Each of four belt drives in a desktop robot returns its belt over an idler on two 688 bearings (8 x 16 x 5 mm), and this part carries their inner rings. From the flat boss of aluminium 6061-T6 that it stands on, 10.4 mm across with an M5 thread on its axis, the rings lie at 0 to 5 and 8 to 13 mm, and the belt's centre at 7.5 mm. At peak drive force both runs of the belt together pull sideways with 524 N. The idler's 16 mm bore ends 17 mm above the boss, everything must stay inside it, and the outer rings, which turn, begin at 10.7 mm diameter. The air is dry, and the idler must come off for service; 1,200 a year.

The belt pulls 524 N at 7.5 mm above the boss, which bends the joint there with 3,930 N mm. A hollow axle clamped by an M5 screw fits inside the bearings and comes off with one key.

It is turned from cold-drawn 303 stainless, which cuts freely and needs no plating on the bearing seat. The journal is 7.99 mm, so the rings slide on. Journal, shoulder and 5.3 mm bore are cut in one chucking and run true to each other.

If the axle stands on its own chamfered foot, 7.39 over 5.3 mm, bending gives 135 MPa there. About 2.8 kN of clamping keeps that joint closed; an M5 tightened to 3 N m gives about 3 kN. Together they press the foot's rim with about 280 MPa, past the aluminium boss's yield of about 275 MPa, and at a friction of 0.15 the 3 kN holds only 450 N of the 524 N sideways. So the head clamps the inner rings to the boss instead, and the foot hangs clear. The idler's designer is asked for a steel spacer ring, 8 x 10.4 x 3 mm, between the inner rings, as wide as the idler's rib between the outer ones, so that clamping doesn't load the balls. Rings and spacer stand 13 mm high, and the head starts at 12.5 mm from the foot: each bearing ring may be up to 0.12 mm narrower than 5 mm, which still leaves 0.26 mm under the foot. With the screw at 4.5 N m, which gives about 4.5 kN, that joint holds 675 N and is pressed with about 215 MPa; it is to be tested at peak force.

The head is 10.4 mm across, so it can touch only the inner ring. It sits on the upper ring and leaves the rings no end play on the axle. It is 1.2 mm thick, so the 4.5 kN shears it at the journal with 150 MPa at most, where cold-drawn 303 bears about 230 MPa, and a button-head screw still ends inside the idler's bore.

CAD program (CadQuery, mm):

```python
"""Idler axle. Its head clamps the bearings' inner rings, with a spacer between them, to the boss that ends at z = 8."""

import cadquery as cq

BEARING_ZS = (8, 16)
AXLE_TOP = 22.2


def turned(points):
    """A profile of (diameter, z) points revolved about z."""
    return cq.Workplane("XZ").polyline([(d / 2, z) for d, z in points]).close().revolve(360, (0, 0), (0, 1))


low, under_head, journal = BEARING_ZS[0] + 0.5, BEARING_ZS[1] + 5, 7.99  # the foot hangs clear of the boss
axle = turned([(5.3, low), (journal - 0.6, low), (journal, low + 0.3), (journal, under_head), (10.4, under_head), (10.4, AXLE_TOP), (5.3, AXLE_TOP)])

result = axle
```
